This part closes the front of a robot servo motor, bolts it to an oil-filled gearbox and carries the shaft's front bearing and lip seal. Measured rearward from the mounting face, it must meet a 40 H7 gearbox bore 8 mm deep, oil-tight, and four M5 screws on a 55 mm square, put in from behind, with 8.5 mm heads; a 32 x 7 mm seal with its back at 0.8; a 17 x 35 x 10 bearing from 4 to 14, held both ways and fitted from the rear; and a frame 60 mm across the flats at 24, with a 53.05 mm bore and four M3 screws from behind, 16.3 mm sideways and 26.7 mm up or down. The windings reach forward to 21.5 within a 49.5 mm circle, the bearing brings 524 N sideways, and 4,000 are needed a year.

The shape is a flange, a hollow body and a bearing boss in one, and 4,000 a year pay for a die, so it is cast in A380. Only the seats, grooves, joint faces and holes are machined.

The 68 mm flange is 8 mm thick. Behind it the body's corners are notched, so the M5 heads have room. The hollow follows the flats with four lobes, which keeps those walls at about 3 to 3.6 mm and clears the windings.

The pilot has a groove 37 mm across and 2.5 mm wide for a 1.8 mm O-ring, which the gearbox bore squeezes to 1.5 mm. The seal enters from the front and the bearing from the rear. A 3.2 mm web with a 29 mm opening parts them and stops the bearing, and a circlip groove at 14 mm holds it from behind. A 2 mm high spigot centres the frame. The M3 threads are blind, 7 mm deep.

CAD program (build123d, mm):

```python
"""Front bracket."""

import functools
import math
from build123d import *

FLANGE, FLANGE_T, FLANGE_CORNER = 68, 8, 3
MOUNT_PITCH, MOUNT_HOLE, MOUNT_SINK = 55, 5.5, 0.4  # four M5, ISO 273 medium
PILOT_D, PILOT_H = 40, 6.5
BODY = 60
FLAT = 39
NOTCH_R, EDGE_R = 5, 1.2  # the corner notches clear the mounting screws
FRAME_AT = 24
SCREW_NEAR, SCREW_FAR = 16.3, 26.7  # frame screws from the two middle planes
FRAME_SCREWS = [(a * SCREW_NEAR, b * SCREW_FAR) for a in (1, -1) for b in (1, -1)]
M3 = 3
M3_PITCH = 0.5
LEAD_IN = 0.5
STOCK = 0.6  # on cast faces that are machined
DRAFT, CORE_DRAFT, CAST_R = 0.6, 1.8, 0.8
ORING_BORE = 37
ORING_AT = -3.8
ORING_GROOVE = 2.5
SEAL_D = 32
SEAL_AT = 0.8
FRONT_BEARING = 17, 35, 10, 22.8  # 6003: bore, outside, width, shoulder of the inner ring
FRONT_BEARING_AT = 4
FRONT_BEARING_END = FRONT_BEARING_AT + FRONT_BEARING[2]
BORE_CLIP_GROOVE, BORE_CLIP_T = 37, 1.5  # DIN 472 35 x 1.5
CLIP_PLAY = 0.1
FRONT_REGISTER = 53
SPIGOT_L = 2
FRAME_SWELL = 0.05  # by which the frame's front bore opens as the frame is shrunk on the stator; the spigot is H7/js6 in that bore as it then is
BRACKET_ROOM = 50.2
LOBE_W, LOBE_REACH, LOBE_R = 26, 27, 2.5  # the cores follow the flats, for even walls
BRACKET_FLOOR, FRONT_BOSS_D, FRONT_BOSS_END, FRONT_SHOULDER = 4, 41.5, 18.5, 29
BASE = (Align.CENTER, Align.CENTER, Align.MIN)


def lean(height, angle=DRAFT):
    return height * math.tan(math.radians(angle))


def all_round(quarter):
    """Corners (x, y, radius) of a shape with two planes of symmetry, from those of its first quarter."""
    half = quarter + [(-x, y, r) for x, y, r in reversed(quarter)]
    return half + [(x, -y, r) for x, y, r in reversed(half)]


def outline(corners, z=0):
    """A face at height z through corners (x, y, radius)."""
    with BuildSketch(Plane.XY.offset(z), mode=Mode.PRIVATE) as sketch:
        Polygon(*[corner[:2] for corner in corners])
        for x, y, radius in corners:
            if radius:
                fillet(sketch.vertices().sort_by_distance((x, y, 0))[0], radius)
    return sketch.sketch.face()


def tapered(face, height, angle):
    """A prism over a level face that narrows by the draft angle."""
    with BuildPart(mode=Mode.PRIVATE) as prism:
        extrude(face, height, dir=(0, 0, 1))
        sides = prism.faces().filter_by(Plane.XY, reverse=True)
        draft(sides, Plane(face.center(), z_dir=(0, 0, height)), angle)
    return prism.part


def level_edges(builder, z):
    return builder.edges().filter_by(lambda edge: abs(edge.bounding_box().min.Z - z) + edge.bounding_box().size.Z < 0.01)


def circles(builder, *places):
    """The round edges about z at places (diameter, z)."""
    edges = builder.edges().filter_by(GeomType.CIRCLE)
    return [edge for edge in edges for d, z in places if abs(2 * edge.radius - d) + (edge.arc_center - (0, 0, z)).length < 0.01]


def turned(points):
    """A body of revolution about z through points (diameter, z)."""
    with BuildPart(mode=Mode.PRIVATE) as body:
        with BuildSketch(Plane.XZ):
            Polygon(*[(d / 2, z) for d, z in points])
        revolve(axis=Axis.Z)
    return body.part


def ring(outer, inner, length):
    return turned([(inner, 0), (outer, 0), (outer, length), (inner, length)])


def closed(points):
    """A turned profile, closed along the axis."""
    return [(0, points[0][1]), *points, (0, points[-1][1])]


def tapped(d, pitch, depth, run_out=3):
    """A blind thread from z = 0 down, over a core hole that is some pitches deeper."""
    core, floor = d - pitch, -depth - run_out * pitch
    return turned([(0, 0), (d, 0), (d, -depth), (core, -depth), (core, floor), (0, floor - lean(core / 2, 20))])


FRONT_SECTION = all_round([(BODY / 2, FLAT / 2, EDGE_R), (FLAT / 2, FLAT / 2, NOTCH_R), (FLAT / 2, BODY / 2, EDGE_R)])


def lobed_room(d, z, lobes):
    """The mouth of a core: a circle with lobes behind the flats."""
    with BuildSketch(Plane.XY.offset(z), mode=Mode.PRIVATE) as room:
        Circle(d / 2)
        for turn in lobes:
            RectangleRounded(2 * LOBE_REACH, LOBE_W, LOBE_R, rotation=turn)
        fillet(room.vertices().filter_by(lambda corner: abs(math.hypot(corner.X, corner.Y) - d / 2) < 0.01 and abs(corner.X * corner.Y) > 1), 1.5)
    return room.sketch.face()


def spigot(d, root, tip, lobes):
    """A cast spigot with its stock, left out in front of the lobes."""
    with BuildPart(mode=Mode.PRIVATE) as arcs:
        add(turned(closed([(d + 2.4 * STOCK, root), (d + 2 * STOCK, tip)])))
        for turn in lobes:
            with Locations(Rotation(0, 0, turn)):
                add(tapered(outline(all_round([(BODY, LOBE_W / 2 + 0.4, 0)]), tip), root - tip, CORE_DRAFT), mode=Mode.SUBTRACT)
    return arcs.part


BRACKET_THREAD = 7
BRACKET_FRONT_BORE = [(SEAL_D + 2 * LEAD_IN, -PILOT_H), (SEAL_D, -PILOT_H + 2 * LEAD_IN), (SEAL_D, SEAL_AT), (FRONT_SHOULDER, SEAL_AT)]
BRACKET_REAR_BORE = [(FRONT_BEARING[1] + 2 * LEAD_IN, FRONT_BOSS_END), (FRONT_BEARING[1], FRONT_BOSS_END - LEAD_IN), (FRONT_BEARING[1], FRONT_BEARING_AT), (FRONT_SHOULDER, FRONT_BEARING_AT), (FRONT_SHOULDER, SEAL_AT)]
BRACKET_PILOT = [(PILOT_D - 2 * LEAD_IN, -PILOT_H), (PILOT_D, -PILOT_H + LEAD_IN), (PILOT_D, 0)]
FRONT_SPIGOT_D = FRONT_REGISTER + FRAME_SWELL
BRACKET_SPIGOT = [(FRONT_SPIGOT_D - 0.6, FRAME_AT + SPIGOT_L), (FRONT_SPIGOT_D, FRAME_AT + SPIGOT_L - 0.3), (FRONT_SPIGOT_D, FRAME_AT)]
MOUNT_HOLES = [(a * MOUNT_PITCH / 2, b * MOUNT_PITCH / 2) for a in (1, -1) for b in (1, -1)]
CLEAR_OF_ALL = 100  # a diameter beyond every corner


@functools.cache
def front_bracket_casting():
    half, top = FLANGE / 2, FRAME_AT + SPIGOT_L + STOCK
    with BuildPart() as casting:
        extrude(outline(all_round([(half, half - FLANGE_CORNER, 3), (half - FLANGE_CORNER, half, 3)]), -STOCK), FLANGE_T + STOCK, taper=1)
        extrude(outline(FRONT_SECTION, FLANGE_T), FRAME_AT + STOCK - FLANGE_T, taper=DRAFT)
        add(turned(closed([(PILOT_D + 2 * STOCK, -PILOT_H - STOCK), (PILOT_D + 3 * STOCK, -STOCK)])))
        add(spigot(FRONT_REGISTER, FRAME_AT + STOCK, top, (0, 90)))
        add(tapered(lobed_room(BRACKET_ROOM, top, (0, 90)), BRACKET_FLOOR - top, CORE_DRAFT), mode=Mode.SUBTRACT)
        add(turned(closed([(FRONT_BOSS_D + 1, BRACKET_FLOOR), (FRONT_BOSS_D, FRONT_BOSS_END)])))
        fillet(level_edges(casting, BRACKET_FLOOR), CAST_R)
        fillet(level_edges(casting, FLANGE_T).filter_by(lambda edge: max(map(abs, tuple(edge.center())[:2])) < BODY / 2 + 0.1), CAST_R)
        seal, seat, neck = SEAL_D - 2 * STOCK, FRONT_BEARING[1] - 2 * STOCK, FRONT_SHOULDER - 2 * STOCK
        add(turned(closed([(seal, -PILOT_H - STOCK), (seal - 0.5, SEAL_AT - STOCK), (neck, SEAL_AT - STOCK), (neck + 0.3, FRONT_BEARING_AT + STOCK), (seat - 0.7, FRONT_BEARING_AT + STOCK), (seat, FRONT_BOSS_END)])), mode=Mode.SUBTRACT)
        fillet(circles(casting, (PILOT_D + 3 * STOCK, -STOCK), (seal - 0.5, SEAL_AT - STOCK), (seat - 0.7, FRONT_BEARING_AT + STOCK)), STOCK)
    return casting.part


groove = ORING_AT - ORING_GROOVE / 2, ORING_AT + ORING_GROOVE / 2
with BuildPart() as bracket:
    add(front_bracket_casting())
    add(turned([(0, -10), (0, -PILOT_H), *BRACKET_PILOT, (CLEAR_OF_ALL, 0), (CLEAR_OF_ALL, -10)]), mode=Mode.SUBTRACT)
    add(turned([(0, 30), (0, FRAME_AT + SPIGOT_L), *BRACKET_SPIGOT, (CLEAR_OF_ALL, FRAME_AT), (CLEAR_OF_ALL, 30)]), mode=Mode.SUBTRACT)
    add(turned(closed(BRACKET_FRONT_BORE + BRACKET_REAR_BORE[-2::-1])), mode=Mode.SUBTRACT)
    with Locations((0, 0, groove[0])):
        add(ring(PILOT_D + 1, ORING_BORE, ORING_GROOVE), mode=Mode.SUBTRACT)
    with Locations((0, 0, FRONT_BEARING_END)):
        Cylinder(BORE_CLIP_GROOVE / 2, BORE_CLIP_T + CLIP_PLAY, align=BASE, mode=Mode.SUBTRACT)
    with Locations(*MOUNT_HOLES):
        add(turned(closed([(MOUNT_HOLE + 2 * MOUNT_SINK, 0), (MOUNT_HOLE, MOUNT_SINK), (MOUNT_HOLE, FLANGE_T)])), mode=Mode.SUBTRACT)
    with Locations(*[(x, y, FRAME_AT) for x, y in FRAME_SCREWS]):
        add(tapped(M3, M3_PITCH, BRACKET_THREAD), mode=Mode.SUBTRACT)

result = bracket.part
```
